Four small solenoids in a circuit breaker trip or close it. All use the same coil former, which also guides the plunger.

- The former stands between the legs of a steel frame, 38 mm apart. The frame's floor is 15 mm from the coil's axis.
- A fixed pole and a sliding plunger, both 14 mm in diameter, meet inside it. The plunger moves up to 10 mm.
- The largest winding is 2,100 turns of 0.18 mm wire under 22,700 turns of 0.045 mm wire, and needs 150 mm² of section. It is wound straight on to the former.
- Up to 2.3 W continuously, with pulses of 2.4 A for 0.1 s from rectified 230 V. The material must not feed a flame.
- 5,000 operations.
- 4,800 pieces a year.

The former must insulate, stay stiff when warm and be thin, as every tenth of wall is lost to copper. Glass-filled PBT in a V0 grade does this, and 4,800 a year from one shape pay for a mould.

The tube is 16.6 mm outside. Two core pins meet at its middle, where the bore is 14.15 mm, and widen it to 14.54 at the ends. The plunger's inner end is therefore guided with 0.15 to 0.2 mm of play, and the wall stays at least 1 mm.

Two jaws form the outside. The flanges' inner faces lean by 0.2 mm so that the jaws slide out; the flanges are 1.5 mm thick at the tube and 1.3 at the rim. Between them lie 34.6 mm of length. Wound to 26 mm diameter, that gives 34.6 × 4.7 = 163 mm² for the wire, which takes the largest winding. The designer of the windings is asked to make them 34.6 mm long. The rims, 27 mm across, stand 0.5 mm above the winding and 1.5 mm off the frame's floor.

The former is 37.6 mm long, which leaves 0.2 mm of play to each of the frame's legs. At 38 mm, all that the legs leave, it would have none, and a slightly long former or a slightly narrow frame wouldn't go together.

The part in build123d (millimetres):

```python
"""Bobbin."""

from math import dist, radians, tan
from build123d import *

ORIGIN = (0, 0)
DRAFT = 0.6
PLAY = 0.2
COIL_L = 44
COIL_FRAME_T = 3
PLUNGER_D = 14
BOBBIN_D = 16.6
COIL_D = 26
WINDING_Y = (4.7, COIL_L - 4.7)
FLANGE_DRAFT = 0.2
CUT = Mode.SUBTRACT
AXES = {"x": Vector(1, 0, 0), "y": Vector(0, 1, 0), "z": Vector(0, 0, 1)}
VIEWS = {"x": Plane.YZ, "y": Plane.XZ, "z": Plane.XY}


def view(axis, at):
    return Plane(AXES[axis] * at, VIEWS[axis].x_dir, VIEWS[axis].z_dir)


def outline(corners):
    """A face through corners (u, v) or (u, v, radius)."""
    if sum(a[0] * b[1] - b[0] * a[1] for a, b in zip(corners, [*corners[1:], corners[0]])) < 0:
        corners = corners[::-1]
    with BuildSketch() as face:
        Polygon(*[c[:2] for c in corners], align=None)
        for radius in sorted({c[2] for c in corners if len(c) > 2}):
            spots = [c[:2] for c in corners if c[2:] == (radius,)]
            fillet([v for v in face.vertices() if any(dist((v.X, v.Y), s) < 1e-4 for s in spots)], radius)
    return face.sketch


def taper(axis, span, faces, mode, draft=DRAFT, blend=0):
    """Moulded bosses or pockets: they narrow by the draft from the first end of the span to the second, whose edges may be blended."""
    plane = view(axis, span[0])
    with BuildPart() as form:
        extrude(faces, amount=abs(span[1] - span[0]), taper=draft)
        if blend:
            fillet(form.edges().group_by(Axis.Z)[-1], blend)
        if plane.z_dir.dot(AXES[axis]) * (span[1] - span[0]) < 0:
            mirror(about=Plane.XY, mode=Mode.REPLACE)
    add(plane.location * form.part, mode=mode)


def bosses(axis, span, d, centres, mode=Mode.ADD):
    with BuildSketch() as sketch:
        with Locations(*centres):
            Circle(d / 2)
    taper(axis, span, sketch.sketch.faces(), mode)


def cored(axis, d, centres, span):
    """Moulded holes: d is their size at the second end of the span, where the core pin ends."""
    bosses(axis, span, d + 2 * tan(radians(DRAFT)) * abs(span[1] - span[0]), centres, CUT)


(front, rear), tube, rim, lean = WINDING_Y, BOBBIN_D / 2, COIL_D / 2 + 0.5, FLANGE_DRAFT
first, last = COIL_FRAME_T + PLAY, COIL_L - COIL_FRAME_T - PLAY  # goes in between the frame's legs
with BuildPart() as bobbin:
    with BuildSketch():
        add(outline([(0, first), (rim, first), (rim, front - lean), (tube, front), (tube, rear), (rim, rear + lean), (rim, last), (0, last)]))
    revolve(axis=Axis.Y)
    for end in (first, last):
        cored("y", PLUNGER_D + 0.15, [ORIGIN], (end, COIL_L / 2))

result = bobbin.part
```
